Two gear trains lie back to back in one toy gearbox, the second turned about the v axis. Design what stands between them. Origin: output axis, middle plane; u across, v along, z outward, in mm.

- Case: ribs at z = ±0.7 clamp the piece; inside 11.7 from the output axis, top at v = 50.4.
- Pins, 2 round: (0, 14.2), (0, 24.35), (±7.8, 30.9). Their gears begin at |z| = 0.85, 5.95 and 9.75; the last pair has one gear per side, at +u for +z.
- Output gears: 6.0 hubs from |z| = 0.8, in recesses 16 wide, 3.3 deep. They need a bearing here, for up to 22 N.
- Shaft ends: |z| = 0.8; they need backing while wheels are pressed on.
- Motors: 20.1 round, axes (±15.6, 37.4), flats 15.1 apart, one facing the nearest pin. The case's side walls pass outside them, square to the flats and 10.35 from their axes.

Pins and motors must stand steady while the case is shut. 100,000 a year.

One ABS moulding can part the trains, bear the hubs and hold everything upright during assembly. It is a plate 1.4 mm thick, which just fills the gap between the case's ribs.

On each side a ring 8.8 mm wide rises to z = 3.6, inside the output gear's recess. Its bore is 6.12 for the 6.0 hub. At 22 N the pressure is 22 / (6 x 2.8) = 1.3 MPa. Between the two bores the plate stays closed, and that web backs the shafts.

Bosses 4.4 mm wide rise to 5.8 and 9.6 and carry the gears' inner ends with 0.15 mm of play. Their long holes are drafted and narrowest at one end or in the plate itself, so the pins still stand straight.

The outline keeps 0.08 mm from the case and about 0.2 from the motors' flats, and so steadies the motors. At the bottom edge a flat keeps the gate's scar off the case.

The model, in CadQuery:

```python
"""Centre plate. Stands between the two trains: it steadies pins and motors while the case is shut, bears both output gears, and backs the shafts when the wheels are pressed on."""

import math
import cadquery as cq

DRAFT = 1.0
DEEP_DRAFT = 0.6
SIDES = (-1, 1)
CENTRES = 10.15
LAST_CENTRES = 14.2
GEAR_BORE = 2.1
GEAR_FLOAT = 0.15
PLATE_T = 1.4
SECOND_Z = (5.95, 10.7, 14)
FIRST_Z = (9.75, 14.5, 17.4)
OUTPUT_HUB = 6
PLATE_RING_Z = 3.6
TRAIN_FORK = 50
CASE_WAIST = 11.7
MOTOR_D = 20.1
MOTOR_FLATS = 15.1
INSET = 0.08  # play between the plate's outline and the case


def turn(point, angle, about=(0, 0)):
    """A point of a sketch, turned anticlockwise."""
    u, v = point[0] - about[0], point[1] - about[1]
    c, s = math.cos(math.radians(angle)), math.sin(math.radians(angle))
    return about[0] + u * c - v * s, about[1] + u * s + v * c


def rod(at, d, start, end, draft=0):
    """A round boss, pin or hole along z, of diameter d at start, narrowing by draft toward end."""
    origin, way = cq.Vector(*at, start), cq.Vector(0, 0, math.copysign(1, end - start))
    length = abs(end - start)
    if draft:
        return cq.Solid.makeCone(d / 2, d / 2 - length * math.tan(math.radians(draft)), length, origin, way)
    return cq.Solid.makeCylinder(d / 2, length, origin, way)


SECOND_AT = (0, LAST_CENTRES + CENTRES)
TRAIN = [(0, 0), (0, LAST_CENTRES), SECOND_AT, *(turn((0, SECOND_AT[1] + k * CENTRES), -TRAIN_FORK, SECOND_AT) for k in (1, 2))]  # output, three pins, motor


def by_motor(along, across):
    """A place beside a motor's axis: along the train and across it."""
    u, v = turn((across, along), -TRAIN_FORK)
    return TRAIN[4][0] + u, TRAIN[4][1] + v


def crossing(u, across):
    """The place where a line along the train, across from the motor's axis, reaches u."""
    return by_motor((u - by_motor(0, across)[0]) / math.sin(math.radians(TRAIN_FORK)), across)


MOTOR_ROOM = MOTOR_FLATS / 2 + 0.3, MOTOR_D / 2 + 0.3
CASE_TOP = by_motor(MOTOR_ROOM[0], -MOTOR_ROOM[1])[1]

flat, end, face = MOTOR_FLATS / 2 + 0.1, MOTOR_D / 2 + 0.1, PLATE_T / 2
waist, room = CASE_WAIST - INSET, MOTOR_ROOM[1] - INSET
horn = by_motor(4, -end)[0] - INSET

# corners of the right half, each with its radius
half = [
    (waist, -waist, CASE_WAIST - 0.5 - INSET),
    (*crossing(waist, room), 2.5 + INSET),
    (*by_motor(-flat - INSET, room), 0.6 - INSET),
    (*by_motor(-flat - INSET, -end - INSET), 3 + INSET),
    (*crossing(horn, -end - INSET), 0.6 - INSET),
    (horn, CASE_TOP - INSET, 0.6 - INSET),
]
corners = [(u, v) for u, v, r in half] + [(-u, v) for u, v, r in half[::-1]]
plate = cq.Workplane("XY").workplane(offset=-face).polyline(corners).close().extrude(PLATE_T)
for u, v, radius in half:
    for s in SIDES:
        plate = plate.edges("|Z").edges(cq.selectors.NearestToPointSelector((s * u, v, 0))).fillet(radius)

# output rings and pin bosses
for s in SIDES:
    first = s * TRAIN[3][0], TRAIN[3][1]
    plate = plate.union(rod(TRAIN[0], OUTPUT_HUB + 2.8, 0, s * PLATE_RING_Z, DRAFT))
    for at, heights in ((TRAIN[2], SECOND_Z), (first, FIRST_Z)):
        plate = plate.union(rod(at, 4.4, 0, s * (heights[0] - GEAR_FLOAT), DEEP_DRAFT))

for s in SIDES:
    first = s * TRAIN[3][0], TRAIN[3][1]
    plate = plate.cut(rod(TRAIN[0], OUTPUT_HUB + 0.12, s * face, s * 5))
    # the drafted hole for a first gear's pin is narrowest next to that gear
    plate = plate.cut(rod(first, GEAR_BORE + 0.18, -s * face, s * (FIRST_Z[0] - GEAR_FLOAT), DEEP_DRAFT))
    plate = plate.cut(rod(TRAIN[2], GEAR_BORE + 0.12, face + s * 7, face, DEEP_DRAFT))

plate = plate.cut(rod(TRAIN[1], GEAR_BORE, -1, 1))
gate_flat = cq.Workplane("XY").box(16, 10, 2).translate((0, 0.7 - CASE_WAIST - 5, 0))
plate = plate.cut(gate_flat)  # the flat keeps the gate's scar off the case

result = plate
```
